In a cryopump's cold finger this part joins a wide helium cylinder to the narrow one above it, and 400 are made a year. With z = 0 at the wide tube's upper end (50 mm bore, 51.9 outside), the narrow tube's collar, 25.95 mm in diameter, has its lower end at z = -4 and a 23 mm mouth through which a displacer and its seal pass; a larger displacer rises to z = -6.5, and a copper station's lip rests at z = 3. The joints must stay helium-tight at about 80 K with 24 bar inside and vacuum outside, which pulls on the wide tube's joint with 4.9 kN.

Both tubes are thin stainless steel, so a ring of 304L shrinks with them and brazes in the same furnace run. It is turned from bar.

A spigot 49.95 mm across enters the wide tube by 5 mm. That centres it with 0.05 mm of play, fills well with braze and leaves 1.5 mm above the displacer. In shear the joint carries 4,900 / (π × 50 × 4.7) = 6.6 MPa. A 3 mm shoulder at the tube's outside diameter sits on its end and brings the top to the station's lip.

The centre is bored to 26 mm for the collar, down to a ledge 1 mm thick that sets its height. The ledge opens to 23.5 mm, wider than the 23 mm mouth, so the seal never meets an edge there.

CAD program (build123d, mm):

```python
"""Step ring. Here z = 0 is the spigot's lower end, 5 mm below the wide tube's upper end."""

from build123d import *

def steps(z, *lands, ends=(0.5, 0.5)):
    """A turned outline [(diameter, z), ...] from z through lands (diameter, up to); ends: chamfers, negative in a bore."""
    line = []
    for d, to in lands:
        line += [(d, z), (d, to)]
        z = to
    (d0, z0), (d1, z1) = line[0], line[-1]
    if ends[0]:
        line[:1] = [(d0 - 2 * ends[0], z0), (d0, z0 + abs(ends[0]))]
    if ends[1]:
        line[-1:] = [(d1, z1 - abs(ends[1])), (d1 - 2 * ends[1], z1)]
    return line


BRAZE = 0.05
BORE_1 = 50
TUBE_1 = 51.9
STEP_RING = steps(0, (BORE_1 - BRAZE, 5), (TUBE_1, 8), ends=(0.3, 0.3)), steps(0, (23.5, 1), (26, 8), ends=(0, -0.3))


def turned(outside, inside=()):
    inside = inside or [(0, outside[0][1]), (0, outside[-1][1])]
    with BuildPart() as part:
        with BuildSketch(Plane.XZ):
            Polygon(*[(d / 2, z) for d, z in outside + inside[::-1]], align=None)
        revolve(axis=Axis.Z)
    return part.part


result = turned(*STEP_RING)
```
